Base of a palm-size quadcopter; everything else mounts on it. Datum: floor, centre of the rotor square; y rearward, z up; mm.

- Four motors, 7.0 diameter, at (±22.5, ±22.5), z 2.4 to 18.4. In from above, removable; leads leave below. Torque 1.5 mN m.
- Propellers 30 diameter, blades z 20.1 to 24.5, shielded sideways.
- Circuit board, underside z 21.8, on four grommets (bore 2.6, length 3.0) centred 15.56 out on both axes; 1.4 x 4 tapping screws with 4.4 washer heads, which cover the grommets.
- Power socket under that board, 5.9 x 4.5, centred at x 0, y 20.25, z 15.8 to 21.8; its plug goes in from below.
- Battery 20 x 7 x 35, underside z 10.3, front y -21, drawn out forwards. Two foam pads, 7 x 5.5, at x ±5.5, squeezed to 1.7, press it up with 9 N.
- Cover resting at z 24.8; its side walls, x 20.4 to 21.6, have 1.7 holes at y 0, z 22.
- Plan within 90 x 90.
- Survives a 1 m fall at 40 g, also at -10 °C.
- 200,000 a year.

One moulding in impact-grade PP stays tough in the cold and leaves no joints to loosen. Walls are mostly 0.9 mm.

Each propeller runs in a ring of 31.6 mm bore, which leaves nearly 0.9 mm at the tips. Three struts carry a motor collar. Its crush ribs are 0.1 mm under the can's size, and a sloped barb catches the can but lets it be pushed out from below. A U-shaped strap stops the motor and is the foot; the leads pass beside it.

The board posts have a shoulder and a 2.7 mm spigot. The screw stops on the spigot, so every 3.0 mm grommet is squeezed by the same 0.3 mm. The pilot holes are blind and end 1.5 mm above the battery.

A 2 mm rail guides the battery's top, a cradle holds the pads, and a stop meets its rear end at y = 14. The cover's pins are 1.5 mm across, with tapered roots that centre it.

The model, in build123d:

```python
"""Frame."""

import math
from build123d import *

ARM = 22.5  # the motors stand on a 45 square
WALL = 0.9
DRAFT, FINE_DRAFT, ROOT_ROUND = 1.0, 0.6, 0.3
ROTORS = [("front left", ARM, -ARM, -1, 57), ("rear left", ARM, ARM, 1, 14), ("rear right", -ARM, ARM, -1, 22), ("front right", -ARM, -ARM, 1, 78)]
DUCT_BORE, LIP_D = 31.6, 35.0
DUCT_LO, DUCT_TOP = 17.3, 24.8
FLARE_Z, FLARE_R, LIP_Z, LIP_ROUND = 23.1, 1.9, 24.1, 0.4
NECK_Z, NECK_R = 22.8, 1.8  # the hollow under the lip
DECK_Z = 19.2  # top of the ribs, sockets and cross bars
MOTOR_D = 7.0
MOTOR_L = 16.0
MOTOR_Z = 2.4
MOTOR_TOP = MOTOR_Z + MOTOR_L
CAP_OUT = 0.8
SOCKET_D = 9.0
SOCKET_BORE, CRUSH_W, CRUSH_L = MOTOR_D - 0.1, 0.7, 2.4  # press fit on the 716 can: at the strap's foot, and on four crush ribs in the collar
BARB, BARB_ARC, BARB_LAND, BARB_PLAY = 0.3, 36, 0.1, 0.3  # it clicks over the can's edge, and lets go when the motor is pushed from below
COLLAR_Z, SEAM_Z, SEAM_STEP, LEAD_IN = 12.8, 16.0, 0.1, 0.3
STRAP_W, STRAP_ROUND, NUB_D = 3.0, 3.0, 1.6  # its width at the foot
SHUT_DRAFT = 3.0  # where the mould's halves shut on each other; so the strap widens toward the collar
BARB_WAY_W = 2.4  # under the barb; its sides lean likewise
VANE_ANGLES, VANE_CHORD, VANE_T, VANE_LEAN, VANE_Z, VANE_RISE = (0, 240), 2.4, 0.9, 55, 18.0, 1.0
RIB_ANGLE, RIB_W, KEEL_Z = 120, 1.5, 15.4
PAD_W, PAD_T, PAD_TOP = 2.8, 0.35, 20.2  # where a strut meets its ring
CLIP_FROM, CLIP_TO, CLIP_SLOT, CLIP_BRIDGE = 3.3, 10.0, 1.0, 2.5
BAY_R, BAY_X, BAY_Y = 18.4, 18.0, 25.0  # the open bay: how far it keeps from each motor, its half width and half length
WING_BAY_R = 18.0  # it is wider where the canopy's wings come down
BAR_T, FRONT_BAR_Y, FLOOR_W = 1.1, -20.8, 8.0
BOARD_HOLES = 22.0
BOARD_T = 0.8
BOARD_Z = 21.8
POST_R, POST_D, SHOULDER_D = BOARD_HOLES / math.sqrt(2), 2.6, 4.0
GROMMET_LIP = 1.1
GROMMET_SQUEEZE = 0.15
SHOULDER_Z, POST_TOP = BOARD_Z - GROMMET_LIP + GROMMET_SQUEEZE, BOARD_Z + BOARD_T + GROMMET_LIP - GROMMET_SQUEEZE
FLOORS = [(FRONT_BAR_Y, -POST_R), (10.5, POST_R)]  # from y to y
RAIL_W, RAIL_STAY_Y = 2.0, 5.3  # a rail from floor to floor guides the battery's top all the way
SCREW_D = 1.4
SCREW_L = 4.0
PILOT_D = 1.1
WEB_X, PIN_D, PIN_Z, PIN_TIP = 19.4, 1.5, 22.0, 22.8
PIN_ROOT_D = 2.8
PIN_ROOT_L = 1.5
CELL_W = 20.0
CELL_H = 7.0
CELL_L = 35.0
CELL_FRONT = -21.0
CELL_Z, CELL_REAR = DUCT_LO - CELL_H, CELL_FRONT + CELL_L
CRADLE_L, CRADLE_PLAY, CUSHION_GRIP, STOP_W, STOP_Z = 7.2, 0.5, 0.4, 6.0, 15.0
CRADLE_X = CELL_W / 2 + 0.3
CUSHION, CUSHION_X, CUSHION_Z = (7.0, 5.5, 2.5), 5.5, CELL_Z - 1.7
PH_SOCKET = (5.9, 4.5, 6.0)
PH_Y = 20.25
REAR_BAR_Y = PH_Y + (PH_SOCKET[1] + BAR_T) / 2 + 0.3
UP = (Align.CENTER, Align.CENTER, Align.MIN)
DOWN = (Align.CENTER, Align.CENTER, Align.MAX)


def lean(height, angle=DRAFT):
    return height * math.tan(math.radians(angle))


def socket_room():
    """The inside of a motor socket: a drafted bore with four crush ribs, a lead-in and a barb, round at the bottom, with the nub on which the motor stands."""
    nub, floor = NUB_D / 2, WALL
    r = SOCKET_BORE / 2 - lean(MOTOR_Z + CAP_OUT - floor, FINE_DRAFT)
    mouth = r + lean(DECK_Z - floor, FINE_DRAFT)
    with BuildPart() as room:
        with BuildSketch(Plane.XZ) as half:
            Polygon((0, MOTOR_Z), (nub - 0.1, MOTOR_Z), (nub, floor), (r, floor), (mouth, DECK_Z + 0.1), (0, DECK_Z + 0.1), align=None)
            fillet(half.vertices().group_by(Axis.Y)[0].sort_by(Axis.X)[-1], STRAP_ROUND - floor)
        revolve(axis=Axis.Z)
        for k in range(4):
            with BuildSketch(Plane.XZ.rotated((0, 0, RIB_ANGLE + 45 + 90 * k))):
                crest = [(mouth, DECK_Z), (SOCKET_BORE / 2, COLLAR_Z + CRUSH_L), (SOCKET_BORE / 2, COLLAR_Z - 1), (r - 0.4, 0)]
                Polygon((mouth + 1, 0), (mouth + 1, DECK_Z), *crest, align=None)
            extrude(amount=CRUSH_W / 2, both=True, mode=Mode.SUBTRACT)
        with Locations((0, 0, DECK_Z + 0.1)):
            Cone(r - 0.1, mouth + 0.1, 2 * LEAD_IN, align=DOWN)
        with BuildSketch(Plane.XZ.rotated((0, 0, RIB_ANGLE + 180 - BARB_ARC / 2))):
            tip, z = MOTOR_D / 2 - BARB, MOTOR_TOP + BARB_PLAY + BARB_LAND
            Polygon((tip, z), (tip, z - 1), (tip + 1, z - 1), (tip + 1, DECK_Z), (tip + DECK_Z - z, DECK_Z), align=None)
        revolve(axis=Axis.Z, revolution_arc=BARB_ARC, mode=Mode.SUBTRACT)
    return room.part


def socket_windows():
    """The openings on either side of a socket's strap, up to the collar."""
    window = [(STRAP_W / 2 - lean(1, SHUT_DRAFT), -1), (SOCKET_D, -1), (SOCKET_D, COLLAR_Z), (STRAP_W / 2 + lean(COLLAR_Z, SHUT_DRAFT), COLLAR_Z)]
    with BuildPart() as windows:
        with BuildSketch(Plane.XZ.rotated((0, 0, RIB_ANGLE))):
            for side in (1, -1):
                Polygon(*[(side * x, z) for x, z in window[::side]], align=None)
        extrude(amount=SOCKET_D, both=True)
    return windows.part


def barb_way():
    """The strip of the bore under the barb, opposite the rib. It widens downward, and ends in the barb's 45 degree ramp."""
    tip, z = MOTOR_D / 2 - BARB - BARB_LAND, MOTOR_TOP + BARB_PLAY + BARB_LAND
    wall = MOTOR_D / 2 + 0.12
    with BuildPart() as strip:
        with BuildSketch(Plane.XZ.rotated((0, 0, RIB_ANGLE))):
            Polygon((0, 0), (wall + lean(z, FINE_DRAFT), 0), (wall, z - wall + tip), (tip, z), (0, z), align=None)
        revolve(axis=Axis.Z)
        with BuildSketch(Plane.XY.rotated((0, 0, RIB_ANGLE))):
            with Locations((-STRAP_W / 2, 0)):
                Rectangle(MOTOR_D, BARB_WAY_W + 2 * lean(z, SHUT_DRAFT), align=(Align.MAX, Align.CENTER))
        extrude(amount=DECK_Z, taper=SHUT_DRAFT, mode=Mode.INTERSECT)
    return strip.part


def vane_path(angle):
    """The plane of a vane's root in the socket's wall, and the way from there into the ring."""
    root = Plane.YZ.shift_origin((0, 0, VANE_Z)).offset((SOCKET_D - WALL) / 2)
    run = Vector((DUCT_BORE - SOCKET_D + WALL) / 2, 0, VANE_RISE)
    return Plane(Rotation(0, 0, angle) * root.location), run.rotate(Axis.Z, angle)


def duct():
    """The front left duct about its own axis: ring, motor socket with its foot strap, two vanes and the rib with the lead clip."""
    bore, lip, r = DUCT_BORE / 2, LIP_D / 2, SOCKET_D / 2
    slope, windows = lean(FLARE_Z - DUCT_LO), socket_windows()
    with BuildPart() as unit:
        # socket: a cup, of which a collar and a U-shaped strap remain
        with BuildSketch(Plane.XZ) as half:
            neck, seam = (r - lean(DUCT_LO - z, 1.5 * DRAFT) for z in (COLLAR_Z, SEAM_Z))
            band = [(seam + SEAM_STEP, SEAM_Z), (r + SEAM_STEP, DUCT_LO), (r + SEAM_STEP, DECK_Z)]
            Polygon((0, 0), (neck - lean(COLLAR_Z, FINE_DRAFT), 0), (neck, COLLAR_Z), (seam, SEAM_Z), *band, (0, DECK_Z), align=None)
            fillet(half.vertices().group_by(Axis.Y)[0].sort_by(Axis.X)[-1], STRAP_ROUND)
        revolve(axis=Axis.Z)
        add(windows, mode=Mode.SUBTRACT)
        # ring with its flared lip
        with BuildSketch(Plane.XZ):
            with BuildLine():
                inside = Polyline((bore + WALL, DUCT_LO), (bore, DUCT_LO), (bore + slope, FLARE_Z))
                flare = RadiusArc(inside @ 1, (lip - LIP_ROUND, DUCT_TOP), FLARE_R)
                bead = RadiusArc(flare @ 1, (lip, DUCT_TOP - LIP_ROUND), LIP_ROUND)
                Line(bead @ 1, (lip, LIP_Z))
                under = RadiusArc((lip, LIP_Z), (bore + WALL + slope, NECK_Z), -NECK_R)
                Line(under @ 1, inside @ 0)
            make_face()
        revolve(axis=Axis.Z)
        # slanted vanes, which rise toward the ring
        for angle in VANE_ANGLES:
            root, run = vane_path(angle)
            with BuildSketch(root):
                SlotOverall(VANE_CHORD, VANE_T, rotation=-VANE_LEAN)
            extrude(amount=run.length, dir=run.normalized())
        for angle in (*VANE_ANGLES, RIB_ANGLE):
            with Locations(Rotation(0, 0, angle) * Pos(bore, 0, DUCT_LO)):
                Box(2 * PAD_T, PAD_W, PAD_TOP - DUCT_LO, align=UP)
        # inner rib, deeper next to the socket
        along = Plane.XZ.rotated((0, 0, RIB_ANGLE))
        with BuildSketch(along):
            start, end = r - WALL / 2, bore + WALL / 2
            Polygon((start, KEEL_Z), (CLIP_TO - lean(DUCT_LO - KEEL_Z, 5 * DRAFT), KEEL_Z), (CLIP_TO, DUCT_LO), (end, DUCT_LO), (end, DECK_Z), (start, DECK_Z), align=None)
        extrude(amount=RIB_W / 2, both=True)
        roots = unit.edges(Select.LAST).filter_by(lambda edge: abs((edge % 0.5).Z) > 0.99 and edge.center().Z > DUCT_LO)
        fillet(roots, ROOT_ROUND)
        # clip: the leads are pushed up into the slot under its bridge
        with BuildSketch(along.offset(RIB_W / 2)):
            with Locations((CLIP_TO, DECK_Z)):
                Rectangle(CLIP_BRIDGE, WALL, align=(Align.MAX, Align.MAX))
        extrude(amount=CLIP_SLOT)
        with BuildSketch(along.offset(RIB_W / 2 + CLIP_SLOT)):
            with Locations((CLIP_TO, DECK_Z)):
                Rectangle(CLIP_TO - CLIP_FROM, DECK_Z - KEEL_Z - WALL, align=(Align.MAX, Align.MAX))
        extrude(amount=WALL)
        add(socket_room(), mode=Mode.SUBTRACT)
        add(barb_way(), mode=Mode.SUBTRACT)
    return unit.part


def bay(floor, x_from, x_to, keep=BAY_R):
    """The open room between the ducts, above a floor; it widens upward."""
    height = DUCT_TOP + 1 - floor
    with BuildPart() as room:
        with BuildSketch(Plane.XY.offset(floor)):
            with Locations(((x_from + x_to) / 2, 0)):
                Rectangle(x_to - x_from, 2 * BAY_Y)
        extrude(amount=height, taper=-SHUT_DRAFT)
        with Locations(*[(x, y, floor) for _, x, y, _, _ in ROTORS]):
            Cone(keep, keep - lean(height, 3), height, align=UP, mode=Mode.SUBTRACT)
    return room.part


def bay_rooms():
    """The bay down to the cross bars, and the shallower ones over the canopy pins."""
    return [bay(DECK_Z, -BAY_X, BAY_X), bay(PIN_Z, BAY_X, PIN_TIP + 2, WING_BAY_R), bay(PIN_Z, -PIN_TIP - 2, -BAY_X, WING_BAY_R)]


def cradle_room(length):
    """The room for the battery, open upward, with pockets in its floor for the cushions."""
    top = CRADLE_X + lean(CELL_H)
    with BuildPart() as room:
        with BuildSketch(Plane.XZ) as section:
            Polygon((-CRADLE_X, CELL_Z - CRADLE_PLAY), (CRADLE_X, CELL_Z - CRADLE_PLAY), (top, DUCT_LO), (top, DECK_Z + 1), (-top, DECK_Z + 1), (-top, DUCT_LO), align=None)
            fillet(section.vertices().group_by(Axis.Y)[0], WALL)
        extrude(amount=length / 2, both=True)
        with Locations((0, 0, CUSHION_Z)), GridLocations(2 * CUSHION_X, 0, 2, 1):
            Box(CUSHION[0] - CUSHION_GRIP, CUSHION[1] - CUSHION_GRIP, CUSHION[2], align=UP)
    return room.part


def rail_way(front):
    """The strip under the rail, from the cradle forward. Its top rises toward the front: a lead-in for the battery, and the draft."""
    land, rear = CELL_Z - CRADLE_PLAY, (CRADLE_L + 1) / 2
    with BuildPart() as strip:
        with BuildSketch(Plane.YZ):
            Polygon((front, land), (rear, land), (rear, DUCT_LO), (front, DUCT_LO + lean(rear - front, FINE_DRAFT)), align=None)
        extrude(amount=(RAIL_W + 1) / 2, both=True)
    return strip.part


side_x = CRADLE_X + lean(CELL_H) + BAR_T / 2
half, wide = BAR_T / 2, BAR_T / 2 + lean(LIP_Z - DECK_Z, FINE_DRAFT)
with BuildPart() as bars:
    # plates from duct to duct; the bay leaves a low bar of each, with an upright at either end
    for plane, places in ((Plane.XZ, (-WEB_X, -POST_R, -side_x, side_x, POST_R, WEB_X)), (Plane.YZ, (FRONT_BAR_Y, -POST_R, POST_R, REAR_BAR_Y))):
        with BuildSketch(plane):
            with Locations(*[(place, 0) for place in places]):
                Polygon((-half, DUCT_LO), (half, DUCT_LO), (half, DECK_Z), (wide, LIP_Z), (-wide, LIP_Z), (-half, DECK_Z), align=None)
        extrude(amount=side_x + 2, both=True)
    with Locations(*[(x, y, 0) for _, x, y, _, _ in ROTORS]):
        Cylinder((DUCT_BORE + WALL) / 2, DUCT_TOP, align=UP, mode=Mode.SUBTRACT)
    for room in bay_rooms():
        add(room, mode=Mode.SUBTRACT)
first = duct()
with BuildPart() as frame:
    with Locations((ARM, -ARM)):
        add(first)
    mirror(about=Plane.YZ)
    mirror(about=Plane.XZ)
    add(bars.part)
    # battery cradle and its end stop
    with BuildPart() as cradle:
        with BuildSketch(Plane.XY.offset(DUCT_LO)):
            Rectangle(2 * side_x + BAR_T, CRADLE_L)
        extrude(amount=CUSHION_Z - BAR_T - DUCT_LO, taper=DRAFT)
        fillet(cradle.edges().group_by(Axis.Z)[0].filter_by(Axis.Y), CELL_Z - CUSHION_Z + BAR_T)
        add(cradle_room(2 * CRADLE_L), mode=Mode.SUBTRACT)
        with Locations((0, 0, CELL_Z - CRADLE_PLAY - BAR_T)):
            Box(2 * (CUSHION_X - BAR_T) - CUSHION[0], CRADLE_L - 2 * BAR_T, CELL_H, align=DOWN, mode=Mode.SUBTRACT)
    with BuildSketch(Plane.XY.offset(DECK_Z)):
        with Locations((0, CELL_REAR)):
            Rectangle(STOP_W, POST_R - CELL_REAR - PILOT_D / 2 + 0.2, align=(Align.CENTER, Align.MIN))
    extrude(amount=STOP_Z - DECK_Z, taper=DRAFT)
    # floors at either end of the bay, on whose undersides the battery bears
    with BuildSketch(Plane.XY.offset(DUCT_LO)):
        for start, end in FLOORS:
            with Locations((0, start)):
                Rectangle(FLOOR_W, end - start, align=(Align.CENTER, Align.MIN))
    extrude(amount=BAR_T)
    # the rail between them, and its stay from side to side
    with BuildSketch(Plane.XY.offset(DUCT_LO)):
        Rectangle(RAIL_W, 2 * POST_R)
        with Locations((0, RAIL_STAY_Y)):
            Rectangle(2 * side_x, BAR_T)
    extrude(amount=DECK_Z - DUCT_LO, taper=2 * DRAFT)
    # board posts: a shoulder for the grommet, and a spigot on which the screw stops; their holes are blind, so that no screw can reach the battery
    root, spigot, depth = SHOULDER_D / 2 + lean(SHOULDER_Z - DECK_Z), POST_TOP - SHOULDER_Z, SCREW_L + 0.7
    with Locations((0, 0, DUCT_LO)), PolarLocations(POST_R, 4):
        Cylinder(root, DECK_Z - DUCT_LO, align=UP)
    with Locations((0, 0, DECK_Z)), PolarLocations(POST_R, 4):
        Cone(root, SHOULDER_D / 2, SHOULDER_Z - DECK_Z, align=UP)
    with Locations((0, 0, POST_TOP)), PolarLocations(POST_R, 4):
        Cone(POST_D / 2 + lean(spigot), POST_D / 2, spigot, align=DOWN)
        Cone(PILOT_D / 2 - lean(depth, FINE_DRAFT), PILOT_D / 2, depth, align=DOWN, mode=Mode.SUBTRACT)
        Cone(PILOT_D / 2, SCREW_D / 2, LEAD_IN, align=DOWN, mode=Mode.SUBTRACT)
    add(rail_way(-BAY_Y), mode=Mode.SUBTRACT)
    # canopy pins, each with a tapered root and a lug behind it
    with BuildPart() as pins:
        with BuildSketch(Plane.YZ.offset(WEB_X)):
            with Locations((0, PIN_Z)):
                Circle(PIN_D / 2)
        extrude(amount=PIN_TIP - WEB_X)
        fillet(pins.edges().sort_by(Axis.X)[-1], PIN_D / 2 - 0.2)
        with Locations(Location((WEB_X, 0, PIN_Z), (0, 90, 0))):
            Cone(PIN_ROOT_D / 2, PIN_D / 2 - 0.1, PIN_ROOT_L, align=UP)
        with Locations((WEB_X, 0, PIN_Z)):
            Box(BAR_T, 2 * PIN_D, PIN_D, align=UP)
        mirror(about=Plane.YZ)

result = frame.part
```
